Needed: 20 million a year of the screw head that drives a tyre valve core into its stem and guides the valve pin. Heights are in mm above the barrel's end face, on which the head pushes.

- Stem thread: 5V1, 0.210 in x 36 per inch, major 5.03 to 5.23.
- Key: grips a flat 1.68 to 1.88 thick and 1.5 to 2.0 high; torque up to 0.57 N m, thrust 580 N.
- Barrel: end face 2.8 to 3.6 across. Its flange is 3.7 across and 0.6 long, tapering over the lowest 0.15 to a 3.35 neck. The head must turn freely on it and pull it out. A 4.42 bead lies 2.3 below the face.
- Pin: 1.1 shank on the axis, with wings 2.45 wide up to 0.2. The pin's head flares from 1.1 to 1.4 over 0.15; its underside is at 5.5 and must stop after 2.9 of travel, under 100 N.
- Air passage past the pin equal to a 1.4 bore, so at least 1.54 mm².
- Road salt, -40 to 100 °C.

A thread, a stepped bore and two flats suit bar turning, so the head is free-cutting CW617N brass, turned, milled and nickel plated.

Two flats leave a bridge 1.8 thick and 1.95 high for the key. They also cut into the 3.1 chamber below, which opens an air window on each side, at least 1.15 mm² apiece.

The bridge's top is at 2.6, where it stops the pin. Its 1.3 hole guides the shank with 0.1 a side. The bridge stands on two feet, each only 0.68 thick between the chamber and the thread's root. As a cantilever, each half would load its foot with 50 N × 1.38 = 69 N mm, or over 600 MPa, so the halves must lean on each other as an arch. A thrust of 55 N beside the hole, 1.25 above the middle of the feet, balances that moment there and leaves 55 N × 0.4 = 22 N mm at their ends: 22 / 0.11 mm³ + 50 N / 1.27 mm² ≈ 240 MPa. The metal beside the hole then carries 55 N / (0.5 × 0.6) ≈ 180 MPa. Drawn bar with a yield of at least 250 MPa holds this, with little to spare.

A shoulder 2.8 across inside covers the whole of the barrel's end: 580 N / 4.02 mm² = 144 MPa. The 3.8 recess below it takes the flange. The skirt is rolled in to 3.45 at assembly, which catches the flange by 0.125 a side and leaves at least 0.1 of end play. Cracking of that lip is to be tested.

CAD program (FreeCAD, mm):

```python
"""Swivel head. With rolled=False the skirt is still straight, and slips over the barrel's flange.

z = 0 is the edge of the rolled lip, 1.4 below the barrel's end face. The barrel's own heights and HEAD_AT count from its seat, 8.6 below that face.
"""

import FreeCAD as App
import Part
from FreeCAD import Vector
from math import radians, tan

MARK_W, MARK_DEPTH = 0.1, 0.03  # the rings that the forming tools leave on skirt and pin
BARREL_D = 3.7  # passes the 3.82 throat of the standard core chamber
LAND_AT, LAND_L = 4.0, 1.8
BEAD_H = 0.5
NECK_D, NECK_L = 3.35, 0.9
FLANGE_AT = 8.0
FLANGE_CONE = 0.15
BARREL_L = 8.6
BEAD_AT = LAND_AT + LAND_L
NECK_AT = BEAD_AT + BEAD_H
HEAD_AT, HEAD_H = NECK_AT + NECK_L, 4.0
THREAD_D, ROOT_D, PITCH, THREAD_ANGLE, ROOT_W = 5.1, 4.45, 25.4 / 36, 60, 0.2  # 5V1 thread, 0.210 in x 36, pitch diameter 4.72
THREAD_AT, THREAD_LEAD, FIRST_ROOT, TURNS = 1.2, 0.25, 0.65, 6
BRIDGE_W, BRIDGE_H, TOP_D = 1.8, 1.95, 4.25  # fits the slot of the standard core key
BRIDGE_R, BRIDGE_EDGE = 0.2, 0.1  # the blend at its root, and its tumbled edges
LIP_D, LIP_R, LIP_MARK_AT = 3.85, 0.2, 0.3
CHAMBER_D, ROOF_T, DRILL_POINT, GUIDE_D, GUIDE_EDGE = 3.1, 1.15, 118, 1.3, 0.05
THRUST_D, THRUST_H, THRUST_RAMP = 2.8, 0.25, 0.35  # the shoulder under the chamber bears on the whole of the barrel's end
SWIVEL_PLAY = 0.1  # across and along the axis
SKIRT_D, SKIRT_AT, SKIRT_LEAD = 4.42, 0.1, 0.1  # the skirt before it is rolled in: under the thread's root, a little shorter, with a lead-in for the flange
RECESS_D, RECESS_H = BARREL_D + SWIVEL_PLAY, BARREL_L - HEAD_AT
GUIDE_MOUTH = GUIDE_D + 2 * GUIDE_EDGE


def half(*points):
    """(diameter, z) points as the corners of a half section."""
    return [(d / 2, z) for d, z in points]


def outline(corners):
    """The closed polygon through these corners."""
    return Part.makePolygon(corners + corners[:1])


def turned(*points):
    """The solid of revolution about Z with this half section."""
    section = outline([Vector(0, r, z) for r, z in half(*points)])
    return Part.Face(section).revolve(Vector(0, 0, 0), Vector(0, 0, 1), 360)


def edges_at(solid, d, z):
    """The edges that start and end at this (diameter, z) point of the half section."""
    return [e for e in solid.Edges if all(abs(v.Y - d / 2) < 1e-5 and abs(v.Z - z) < 1e-5 for v in e.Vertexes)]


def thread_turn():
    """One turn of the thread's groove."""
    mouth_d = THREAD_D + ROOT_W / 2
    mouth_w = ROOT_W + (mouth_d - ROOT_D) * tan(radians(THREAD_ANGLE / 2))
    helix = Part.makeHelix(PITCH, PITCH, ROOT_D / 2)
    corners = half((ROOT_D, -ROOT_W / 2), (mouth_d, -mouth_w / 2), (mouth_d, mouth_w / 2), (ROOT_D, ROOT_W / 2))
    section = outline([Vector(r, 0, z) for r, z in corners])
    return Part.Wire(helix).makePipeShell([section], True, True)


rolled = True

roof, floor = HEAD_H - ROOF_T, HEAD_H - BRIDGE_H
apex = roof + (CHAMBER_D - GUIDE_D) / 2 / tan(radians(DRILL_POINT / 2))
catch, lip_bore = FLANGE_AT - HEAD_AT - SWIVEL_PLAY, NECK_D + SWIVEL_PLAY
lip = [(RECESS_D, catch + FLANGE_CONE), (lip_bore, catch), (lip_bore, 0), (LIP_D, 0)]
skirt = [(RECESS_D, SKIRT_AT + SKIRT_LEAD), (RECESS_D + 2 * SKIRT_LEAD, SKIRT_AT), (SKIRT_D, SKIRT_AT)]
groove = thread_turn()

head = turned(
    *(lip if rolled else skirt), (SKIRT_D, THREAD_AT), (THREAD_D, THREAD_AT + THREAD_LEAD), (THREAD_D, HEAD_H - THREAD_LEAD), (TOP_D, HEAD_H),
    (GUIDE_MOUTH, HEAD_H), (GUIDE_D, HEAD_H - GUIDE_EDGE), (GUIDE_D, apex), (CHAMBER_D, roof), (CHAMBER_D, RECESS_H + THRUST_H + THRUST_RAMP),
    (THRUST_D, RECESS_H + THRUST_H), (THRUST_D, RECESS_H), (RECESS_D, RECESS_H))
if rolled:
    head = head.makeFillet(LIP_R, edges_at(head, LIP_D, 0))
    mark_d = LIP_D + (SKIRT_D - LIP_D) * LIP_MARK_AT / THREAD_AT
    head = head.cut(turned(
        (mark_d + 2 * MARK_DEPTH, LIP_MARK_AT - MARK_W), (mark_d + 2 * MARK_DEPTH, LIP_MARK_AT + MARK_W), (mark_d - 2 * MARK_DEPTH, LIP_MARK_AT)))
for turn in range(TURNS):
    head = head.cut(groove.translated(Vector(0, 0, FIRST_ROOT + turn * PITCH)))

# The flats leave the bridge, and open the air windows where they cut the chamber.
corners = half((BRIDGE_W, floor), (2 * THREAD_D, floor), (2 * THREAD_D, HEAD_H + BRIDGE_EDGE),
               (BRIDGE_W - 4 * BRIDGE_EDGE, HEAD_H + BRIDGE_EDGE), (BRIDGE_W, HEAD_H - BRIDGE_EDGE))
flat = Part.Face(outline([Vector(-THREAD_D, y, z) for y, z in corners])).extrude(Vector(2 * THREAD_D, 0, 0))
flat = flat.makeFillet(BRIDGE_R, edges_at(flat, BRIDGE_W, floor))
result = head.cut(flat).cut(flat.mirror(Vector(0, 0, 0), Vector(0, 1, 0)))
Part.show(result)
```
